A gas-spring balancer on a robot arm has a steel tube of 170 mm outside diameter, and its removable front plate must be held to the end of that tube by four M12 screws at the corners of a 134 mm square about the tube's axis. This part gives those screws their hold. The spring pushes the plate away from the tube with up to 22.5 kN, the whole unit swings close beside the arm's links, so little should stand out beyond the tube, and 300 are needed a year in a welding shop's dust.

The screws sit 94.8 mm from the axis, only just outside the tube, and nothing is needed between them. A round flange that held them would stand out all the way round. A square one with its corners at the screws stands out 4 mm at the middle of each side.

So I cut a 178 mm square with 34 mm corner radii from S355 plate, with a 170.3 mm hole that slips over the tube for welding. The sides are under 4 mm thick there, but the welded tube backs them.

Each screw carries 22.5 / 4 = 5.6 kN. The finished flange is 24 mm thick, which gives an M12 thread two diameters of length, tapped right through.

A laser cuts the outline, and tumbling breaks the edges. Facing and tapping wait until after welding, because the heat would pull a finished face out of square with the bore. So the blank is cut from 25 mm plate: facing takes 1 mm and leaves the 24 mm drawn, and the same program chamfers the edges that it cuts.

The part in FreeCAD (millimetres):

```python
"""Balancer flange."""

import FreeCAD as App
import Part
from FreeCAD import Vector


def grid_of(dx, dy, centre=(0, 0)):
    return [(centre[0] + i * dx / 2, centre[1] + j * dy / 2) for i, j in ((1, 1), (-1, 1), (-1, -1), (1, -1))]


TUBE_D = 170
SQUARE = 178
SQUARE_CORNER = 34
SQUARE_T = 24
FRONT_SCREW_AT = grid_of(134, 134)
SCREW_M = 12


def flange_blank(thickness=SQUARE_T):
    blank = Part.makeBox(SQUARE, SQUARE, thickness, Vector(-SQUARE / 2, -SQUARE / 2, 0))
    corners = [e for e in blank.Edges if e.BoundBox.ZLength > thickness / 2]
    blank = blank.makeFillet(SQUARE_CORNER, corners)
    return blank.cut(Part.makeCylinder((TUBE_D + 0.3) / 2, thickness + 2, Vector(0, 0, -1)))


screw_holes = [Part.makeCylinder(SCREW_M / 2, SQUARE_T + 2, Vector(x, y, -1)) for x, y in FRONT_SCREW_AT]
flange = flange_blank().cut(screw_holes)

result = flange
Part.show(result)
```
